The rear of a small cabin vehicle needs its lower skin, ten a year, in rain and sun. Measured from the ground under the front axle, y forward, it meets side panels that end at y = −558, there 688 mm apart outside at the widest, just under the top, and 613 at the skirt, and a rear window that starts at z = 636.75; the skirt must clear the ground by 100 mm. The floor inside reaches back to y = −790, and a bumper's inner face is at −823 at z = 163, on two arms 19 x 25.4 mm at x = ±220.8 that must pass. Two lamp housings with round ends, 165.3 x 32.3 mm, sit at x = ±132, z = 535, a number plate takes 3.5 mm tapping screws at x = ±57, z = 456, each running on into a 12 mm nylon boss bonded behind the skin, and the frame offers six standoffs with 22 mm feet for bonding.

At ten a year a one-sided mould is all the tooling this skin can justify, so it is vacuum formed from 8 mm ABS, then routed and painted. Over a mould some 270 mm deep, the 0.5 m² of sheet inside the clamps stretches to about 1 m², which halves it to the 4 mm wall drawn here, on average.

The shape helps the sheet. The sides already draw in by 5° at the seams and more behind them, so the panel lifts off the mould rearward. Rear corners of 170 to 220 mm radius spread the stretch, so the sheet thins less there than it would over a tight bend. The back is crowned to 1,000 mm radius, which stiffens a wide wall without ribs.

The seams are 4 mm at the sides and 1.5 mm under the window. The lamp slots are 166 x 33 mm, 0.7 mm over the housings, for paint, adhesive and scatter. The bumper arms measure 31.8 mm across corners and pass through 38 mm holes with 3 mm all round. Two 2.7 mm pilots take the plate's screws. There are no holes for mounting, because the standoffs are bonded inside.

The part in CadQuery (millimetres):

```python
"""Tail."""

import math
import cadquery as cq

SKIRT_Z = 102
BELT_Z = 636
PANEL_T = 4
SEAM = 1.5
DOOR_GAP = 4
FRONT_R, SIDE_R, REAR_R, WIDEST_Y = 1150, 5000, 1000, -95  # crowns of the plan
LOWER_ROWS = [(90, 327, 296, -793, 80, 170), (265, 345, 298, -810, 80, 185), (440, 358, 299, -823, 85, 205), (615, 366, 299, -829, 92, 220)]
SHOULDER_ROW, SHOULDER_R = (645, 359, 289, -820, 100, 220), 40
DOOR_REAR_Y = -560
TAIL_LAMP_X, TAIL_LAMP_Z, TAIL_LAMP_W, TAIL_LAMP_H = 132, 535, 166, 33
PLATE_SCREWS = 114
PLATE_SCREW_UP = 36
REAR_PLATE_Z = 420
TAPPING_PILOT = 2.7
ARM_X = 220.83
ARM_HOLE = 38
REAR_BUMPER_Z = 163


def corner_centre(half, end, crown, radius):
    """Centre of the right-hand corner between the side and the nose (crown > 0) or the tail (crown < 0)."""
    a, b = cq.Vector(0, end - crown), cq.Vector(half - SIDE_R, WIDEST_Y)
    ra, rb, apart = abs(crown) - radius, SIDE_R - radius, (b - a).Length
    along, way = (ra**2 - rb**2 + apart**2) / (2 * apart), (b - a).normalized()
    across = cq.Vector(-way.y, way.x) * math.sqrt(ra**2 - along**2)
    return max((a + way * along + across * k for k in (1, -1)), key=lambda p: p.y * crown)


def plan(row, inset=0):
    """A level section of the body: four crowned sides and four round corners."""
    z, half, nose, tail, front_r, rear_r = row
    flank = cq.Vector(half - SIDE_R, WIDEST_Y)
    points = []
    for end, crown, radius in ((nose, FRONT_R, front_r), (tail, -REAR_R, rear_r)):
        centre = corner_centre(half, end, crown, radius)
        ways = [(centre - cq.Vector(0, end - crown)).normalized(), (centre - flank).normalized()]
        points.append([centre + way * (radius - inset) for way in (ways[0], (ways[0] + ways[1]).normalized(), ways[1])])
    middle = flank + ((points[0][2] + points[1][2]) * 0.5 - flank).normalized() * (SIDE_R - inset)
    right = [*points[0], middle, *points[1][::-1]]
    ring = [*right, cq.Vector(0, tail + inset), *(cq.Vector(-p.x, p.y) for p in right[::-1]), cq.Vector(0, nose - inset), right[0]]
    ring = [p + cq.Vector(0, 0, z) for p in ring]
    return cq.Wire.assembleEdges([cq.Edge.makeThreePointArc(*ring[k:k + 3]) for k in range(0, 16, 2)])


def lower_body(inset=0):
    """All under the belt as one solid, or the room inside a wall of that thickness."""
    lower = cq.Solid.makeLoft([plan(row, inset) for row in LOWER_ROWS])
    shoulder = cq.Solid.makeLoft([plan(LOWER_ROWS[-1], inset), plan(SHOULDER_ROW, 1.04 * inset)])
    return (
        cq.Workplane(obj=lower)
        .union(cq.Workplane(obj=shoulder))
        .edges()
        .filter(lambda edge: abs(edge.Center().z - LOWER_ROWS[-1][0]) < 1)
        .fillet(SHOULDER_R - inset)
    )


def tail_openings():
    return (
        cq.Workplane("XZ")
        .pushPoints([(-TAIL_LAMP_X, TAIL_LAMP_Z), (TAIL_LAMP_X, TAIL_LAMP_Z)])
        .slot2D(TAIL_LAMP_W, TAIL_LAMP_H)
        .extrude(1000)
        .pushPoints([(-ARM_X, REAR_BUMPER_Z), (ARM_X, REAR_BUMPER_Z)])
        .circle(ARM_HOLE / 2)
        .extrude(1000)
    )


def plate_ports(body):
    """Pilot holes for the number plate, square to the skin at the middle of the plate."""
    line = cq.Edge.makeLine(cq.Vector(0, -400, REAR_PLATE_Z), cq.Vector(0, -1000, REAR_PLATE_Z))
    point = min((v.Center() for v in line.intersect(body.val()).Vertices()), key=lambda p: p.y)
    face = body.faces(cq.selectors.NearestToPointSelector((0, -820, REAR_PLATE_Z))).val()
    normal = face.normalAt(point)
    return (
        cq.Workplane(cq.Plane(point, cq.Vector(0, 0, 1).cross(normal), normal))
        .pushPoints([(side * PLATE_SCREWS / 2, PLATE_SCREW_UP) for side in (-1, 1)])
        .circle(TAPPING_PILOT / 2)
        .extrude(15, both=True)
    )


LOWER_Z = (SKIRT_Z, BELT_Z - SEAM / 2)
TAIL_Y = (-1000, DOOR_REAR_Y - DOOR_GAP / 2)

body = lower_body()
room = (
    cq.Workplane("XY")
    .box(1000, TAIL_Y[1] - TAIL_Y[0], LOWER_Z[1] - LOWER_Z[0], centered=(True, False, False))
    .translate((0, TAIL_Y[0], LOWER_Z[0]))
)

result = (
    room.intersect(body)
    .cut(lower_body(PANEL_T))
    .cut(tail_openings())
    .cut(plate_ports(body))
)
```
